The middle phase of a 400 A switch leaves through a bar that leads from the rear terminal to the load cable. Datum: the terminal's M10 bolt axis, on the terminal's rear face.

- Terminal: 25 mm wide, ending 12.5 mm above the bolt. The bar lies on its rear face.
- Load cable: M10 lug on a forward-facing surface, bolt 143 mm up, surface 77 mm forward.
- Tap for a small lead: M5 × 8 screw on the same surface, 25 mm below the cable's bolt.
- In between stands a bridge of the same phase, from 6 to 88 mm forward and up to 31 mm high.
- Other phases: their bars begin 29 mm to either side of the middle. Keep 12 mm of air.
- The pole housing's top is 20 mm below the bolt; the earthed mounting plate is 49 mm behind.
- 400 A continuously, 40 °C outside the cabinet.
- At a 30 kA peak the neighbouring riser, 64 mm away along 97 mm, pushes the upper part with 270 N, about 200 N of it forward.
- Yearly need: 500.

The cable's joint lies above and in front of the terminal, with the bridge in the way. The bar therefore rises behind the bridge, crosses over it and rises again. The crossing clears the bridge's top by 1 mm, which is enough within one phase.

Copper flat bar of 30 × 10 mm carries 400 / 300 = 1.3 A/mm² and leaves 14 mm of air to the bars beside it. Both bends have an inside radius of 10 mm, one thickness, so that the outer side doesn't crack. The holes are drilled after bending, in a jig, because the bends scatter more than the joints allow.

Both M10 holes are 11 mm and lie 15 mm from the ends. An M5 thread sits 25 mm below the upper one.

The fault's forward push of 200 N acts 110 mm above the lower hole. There 19 × 10 mm remain, with a section modulus of 317 mm³: 200 × 110 / 317 = 69 MPa. That the foot holds is to be tested.

CAD program (OpenSCAD, mm):

```openscad
// Riser L2. y points up and z forward. The origin lies 80 mm below the terminal's bolt axis
// and 49 mm behind the terminal's rear face, on the mounting plate.

$fn = 96;

DECK = 88;
REAR_DECK = 52;
FRONT_DECK = REAR_DECK + DECK;
TERMINAL_T = 6;
TERMINAL_HOLE = 80;
BOLT_HOLE = 11;
BAR_W = 30;
BAR_T = 10;
BAR_R = 10;
RISER_LEVEL = REAR_DECK - (TERMINAL_T + BAR_T) / 2;
RISER = [[117, RISER_LEVEL], [117, 121], [238, 121]];  // height and level of each corner, and of the end
RISER_HOLE = 15;  // from the end; the hole takes a lug M10
RISER_TAP = 40;
RISER_FOOT = [TERMINAL_HOLE - RISER_HOLE, RISER_LEVEL];

// On the front face: for the switch's terminal, and for the load cable.
riser_holes = [[0, TERMINAL_HOLE], [0, RISER[2][0] - RISER_HOLE]];

function arc(c, r, from, to, steps = $fn / 4) =
    [for (i = [0 : steps])
        let (a = from + (to - from) * i / steps)
        c + r * [cos(a), sin(a)]];

module drill(d, z0, z1, places = [[0, 0]]) {
    for (p = places)
        translate([p[0], p[1], z0])
            cylinder(d = d, h = z1 - z0);
}

// The section of a sheet t thick along the riser's middle line, bent to the inside radius r.
module folded(t, r) {
    middle = r + t / 2;
    lower = RISER[0] + [-middle, middle];  // centres of the bends
    upper = RISER[1] + [middle, -middle];
    half = [0, t / 2];

    polygon(concat(
        [RISER_FOOT - half],
        arc(lower, r + t, -90, 0),
        arc(upper, r, 180, 90),
        [RISER[2] - half, RISER[2] + half],
        arc(upper, r + t, 90, 180),
        arc(lower, r, 0, -90),
        [RISER_FOOT + half]
    ));
}

difference() {
    rotate([90, 0, 90])
        linear_extrude(height = BAR_W, center = true)
            folded(BAR_T, BAR_R);
    drill(BOLT_HOLE, 0, FRONT_DECK, riser_holes);
    drill(5, 0, FRONT_DECK, [[0, RISER[2][0] - RISER_TAP]]);  // tapped
}
```
